The motor of a prosthetic thumb sits in an aluminium tube, and the thumb has to go on beyond the tube's end. Design the stiff core for that last stretch.

Heights are along the tube from the knuckle:
- The tube ends at 58.5 mm. It is 12 mm outside with a 10 mm bore, slightly countersunk.
- Sealant over the motor fills the bore up to 48 mm.
- A soft cover with an 11.2 mm bore is stretched over tube and core. Its outside tip is at 80 mm and should keep some softness at the end.

The thumb's pad, at 67 mm, takes up to 50 N sideways. The core must come out again when the motor is changed, without damage to the tube. Sweat can creep in. 40 a year.

It is round and small, so I turn it from acetal: light, indifferent to sweat, and softer than the tube that it is pulled out of.

A plug of 10.05 mm presses into the 10 mm bore with no glue. It is 9 mm long, so it ends at 49.5 mm, 1.5 mm short of the sealant, and a 0.5 mm chamfer starts it. The pad's 50 N acts 8.5 mm beyond the tube's end and bends the plug there with 0.43 N m, only about 4 MPa.

The fresh press grips with about 15 MPa, so at a friction of 0.2 it takes some 770 N to pull the core straight out, and a smooth round outside would give no hold for that. With the cover off, a 4 mm steel pin through a 4.2 mm cross hole at 64 mm twists the core loose with about 4 N m, and it is drawn out as it turns. The hole runs from side to side, so its mouths are turned away from the pad, and they are countersunk to 6 mm to spare the cover.

A solid plug would also trap the air above the sealant and squeeze it to about a sixth, which would leave some 5 bar on the sealant. A 2 mm hole from the plug's end up to the cross hole lets the air out. Sweat that finds its way down there stops at the sealant.

Outside, the core carries on the tube's 12 mm, so the cover slides over the joint without a step and grips both. It stops at 76 mm, which leaves 4 mm of soft cover at the tip. The end is rounded with a 5 mm radius, so that no edge cuts into the silicone.

The model, in CadQuery:

```python
"""Thumb core."""

import cadquery as cq

MOTOR_D = 10
TUBE_L = 58.5
CORE_PRESS = 0.05
CORE_D = 12
THUMB_CORE_Z = 76
CORE_PLUG = 9
CROSS_HOLE_D = 4.2
CROSS_HOLE_Z = 64
CROSS_SINK_D = 6
VENT_D = 2

# pulls out of the tube when the motor is changed
core = (
    cq.Workplane("XY", origin=(0, 0, TUBE_L))
    .circle(CORE_D / 2)
    .extrude(THUMB_CORE_Z - TUBE_L)
    .faces(">Z")
    .edges()
    .fillet(CORE_D / 2 - 1)
)
plug = (
    cq.Workplane("XY", origin=(0, 0, TUBE_L))
    .circle((MOTOR_D + CORE_PRESS) / 2)
    .extrude(-CORE_PLUG)
    .faces("<Z")
    .edges()
    .chamfer(0.5)
)
core = core.union(plug)

# Cross hole for a 4 mm pin that twists the core loose; the pad is on -y
cross_hole = (
    cq.Workplane("YZ", origin=(0, 0, CROSS_HOLE_Z))
    .circle(CROSS_HOLE_D / 2)
    .extrude(CORE_D, both=True)
)
sink = (
    cq.Workplane("XZ", origin=(0, 0, CROSS_HOLE_Z))
    .polyline([
        (CORE_D / 2 - 1, 0),
        (CORE_D / 2 - 1, CROSS_SINK_D / 2 - 1),
        (CORE_D / 2 + 1, CROSS_SINK_D / 2 + 1),
        (CORE_D / 2 + 1, 0),
    ])
    .close()
    .revolve(360, (0, 0, 0), (1, 0, 0))
)
core = core.cut(cross_hole).cut(sink).cut(sink.mirror("YZ"))

# lets the air out from under the plug
vent = (
    cq.Workplane("XY", origin=(0, 0, CROSS_HOLE_Z))
    .circle(VENT_D / 2)
    .extrude(-2 * CORE_D)
)

result = core.cut(vent)
```
